A satellite antenna stands at the outer left corner of a rover's rear box, seen facing the centre joint. The corner is cut off by a 36 × 36 mm bevel. Datum: the point where end wall and side wall would meet, 346 above ground.

- Antenna: 25 g, 33 across, 41 high, M10 × 1 foot with 8 mm of thread; a 2.8 cable leaves its foot
- It stands upright within 15 mm of the datum in plan, its foot at least 10 above the deck, which is 49 above the datum
- Cable enters the box through a 12 mm hole in the middle of the bevel, at datum height, with a grommet of 9 mm bore
- Held from inside by two 3.5 mm tapping screws, 28 apart, 26 above the datum
- The wheel passes 26 mm outside the side wall: stay within 20
- Sun, sand, knocks from branches; two pieces a year

Two small hollow parts a year, with a cable way that turns a corner inside, suit sintered nylon: no tool, and no draft.

The body fills the cut-off corner and stands 11 mm outside the side wall, so 15 remain to the wheel. From it a post 20 mm thick rises to 64 mm, 15 above the deck. A brass insert for M10 × 1 sits in a pocket 14.2 wide and 9 deep at its top, as threads in nylon would wear when antennas are changed.

A 10.5 mm bore leads the cable down the post into a hollow, which opens toward the bevel through a 36 × 43 mm door. The grommet lies within that door, and loose powder comes out the same way. As the grommet leaves 3 mm all round the cable, the bracket is bedded in sealant on the bevel, to keep sand out of the box. The hollow leaves a 3.5 mm front wall. Above it the body stays solid for the two screws, in 2.8 mm holes 13 deep.

CAD program (build123d, mm):

```python
"""Left post bracket."""

import math
from functools import cache
from build123d import *

BOX = 400
BEVEL = 36
Y_OUT = -150
HALF = BOX / 2
Y_MID = Y_OUT + BOX / 2
LENS_Z, LENS_D, LENS_PCD, LENS_BODY_D, LENS_WALL = 346, 24, 35, 42, 3.5
CORNER_PLAN = [(-35, -22), (11, -22), (11, 20), (-4, 32), (-35, 1)]  # from the corner that the bevel cuts off
CORNER_BELOW, CORNER_ABOVE, CORNER_LIP, CORNER_SCREWS, CORNER_SCREW_Z = 23, 30, 45, 28, 26
LENS_X, POST_AT, POST_D, POST_H = -12, (-9, -6), 20, 64
LENS_BACK_OFF, LENS_DOOR = 23, (36, 43, 23.5)  # the door, in the face that lies on the bevel: width, height, depth; a sister bracket (lens=True) takes a camera there, this one only cable and grommet
POST_INSERT = (10, 14, 9)
CLEAR = {2.5: 2.9, 3: 3.4, 4: 4.5, 5: 5.5, 6: 6.6, 8: 9}
X, Y, Z = Vector(1, 0, 0), Vector(0, 1, 0), Vector(0, 0, 1)
UPWARD, DOWNWARD = (Align.CENTER, Align.CENTER, Align.MIN), (Align.CENTER, Align.CENTER, Align.MAX)


def polar(r, angle):
    return r * math.cos(math.radians(angle)), r * math.sin(math.radians(angle))


def ring(pcd, number, start=0):
    return [polar(pcd / 2, start + 360 * k / number) for k in range(number)]


def at(point, way=Z, x=None):
    """A place whose z points that way."""
    return Location(Plane(point, x_dir=x or (Y if abs(Vector(way).X) > 0.9 else X), z_dir=way))


def on(points, z, way=Z):
    return [at((x, y, z), way) for x, y in points]


def bevel_wall(side, end, across, z):
    """A place on one of the four bevels; end is -1 at the outer end and 1 at the inner."""
    out = Vector(side, end).normalized()
    return at(Vector(side * (HALF - BEVEL / 2), Y_MID + end * (HALF - BEVEL / 2), z) + Z.cross(out) * across, out, Z.cross(out))


def behind(place, depth):
    """The place so far behind a face, looking the other way."""
    return place * Pos(0, 0, -depth) * Rot(180, 0, 0)


def holes(places, d, depth):
    with Locations(*places):
        Cylinder(d / 2, depth, align=DOWNWARD, mode=Mode.SUBTRACT)


def rounds(points, d, z0, z1):
    with Locations(*[(x, y, z0) for x, y in points]):
        Cylinder(d / 2, z1 - z0, align=UPWARD)


def corner_screws(side):
    return [bevel_wall(side, -1, e * CORNER_SCREWS / 2, LENS_Z + CORNER_SCREW_Z) for e in (1, -1)]


def corner_bracket(side, lens):
    """Its origin is the brief's datum: the corner that the bevel cuts off, 346 above ground."""
    front = CORNER_PLAN[0][1]
    with BuildPart() as p:
        with BuildSketch(Plane.XY.offset(-CORNER_BELOW)) as s:
            Polygon(*CORNER_PLAN, align=None)
            fillet(s.vertices().group_by(Axis.Y)[0], 2)
        extrude(amount=CORNER_BELOW + CORNER_ABOVE)
        with Locations(Pos(-HALF, -Y_OUT, 0) * bevel_wall(1, -1, -2, CORNER_ABOVE)):
            Box(40, CORNER_LIP - CORNER_ABOVE, 6, align=(Align.CENTER, Align.MIN, Align.MIN))
        rounds([POST_AT], POST_D, CORNER_ABOVE, POST_H)
        holes([at((LENS_X, front + LENS_WALL, 0), -Y)], LENS_BODY_D + 0.6, LENS_BACK_OFF + 7.5)
        with BuildSketch(Plane(Pos(-HALF, -Y_OUT, 0) * bevel_wall(1, -1, -3, 0))):
            RectangleRounded(*LENS_DOOR[:2], 14)
        extrude(amount=LENS_DOOR[2], mode=Mode.SUBTRACT)
        holes(on([POST_AT], POST_H), POST_INSERT[0] + 0.5, POST_H)
        holes(on([POST_AT], POST_H), POST_INSERT[1] + 0.2, POST_INSERT[2])
        holes([behind(Pos(-HALF, -Y_OUT, -LENS_Z) * place, 0) for place in corner_screws(1)], 2.8, 13)
        if lens:
            face = at((LENS_X, front, 0), -Y)
            holes([face], LENS_D + 0.5, LENS_WALL)
            holes([face * Pos(x, y) for x, y in ring(LENS_PCD, 4)], CLEAR[2.5], LENS_WALL)
        if side < 0:
            mirror(about=Plane.YZ, mode=Mode.REPLACE)
    return p.part


@cache
def make_left_post_bracket():
    return corner_bracket(-1, False)


result = make_left_post_bracket()
```
